A print head swings through 32° on this axle, which is fixed across the head's tubular arm, 50 mm wide, in 14.25 mm holes. Its ends turn in two ball bearing blocks of 12 mm bore, centred 37 mm to each side of the arm's middle, whose inner rings reach from 33 to 48.5 mm and are locked to it by set screws. Round the axle the blocks' housings begin 30.5 mm from the arm's middle; their feet, 13 mm or more below the axle's centre, begin at 29 mm. Each bearing carries up to 1110 N, made up of 600 N from a lift spring and 38 N m / 0.074 m = 510 N from a rough sideways push on the screen; the press is used indoors, and with six heads on each, 1800 axles are needed a year.

The bearings have to slide on from both ends and then hold the arm central between them. A stepped pin does this: 14 mm in the middle and 11.98 mm at the ends, turned from S355.

The shoulders are 66 mm apart and meet the inner rings 33 mm from the middle. Round the axle the housings begin 2.5 mm nearer the arm, which leaves 5.5 mm between arm and housing for the weld, enough for a 3 mm fillet. The journals are 16 mm long, so they fill the rings and the set screws bear on full metal. With 0.02 mm of play they slide in by hand, helped by 1 mm chamfers.

Bending is greatest where the axle leaves the arm, 12 mm from the bearing's centre: 1110 x 12 / 269 = 50 MPa. At the shoulder the pin is thinner but the lever is only 4 mm, which gives 1110 x 4 / 169 = 26 MPa.

CAD program (FreeCAD, mm):

```python
"""Head axle."""

import FreeCAD as App
import Part
from FreeCAD import Vector

AXLE_D = 14
AXLE_L = 98
JOURNAL_D = 11.98
JOURNAL_L = 16


def rod(d, low, high):
    return Part.makeCylinder(d / 2, high - low, Vector(0, 0, low))


axle = rod(JOURNAL_D, -AXLE_L / 2, AXLE_L / 2)
axle = axle.makeChamfer(1, [e for e in axle.Edges if isinstance(e.Curve, Part.Circle)])
body = rod(AXLE_D, -AXLE_L / 2 + JOURNAL_L, AXLE_L / 2 - JOURNAL_L)

result = axle.fuse(body).removeSplitter()
Part.show(result)
```
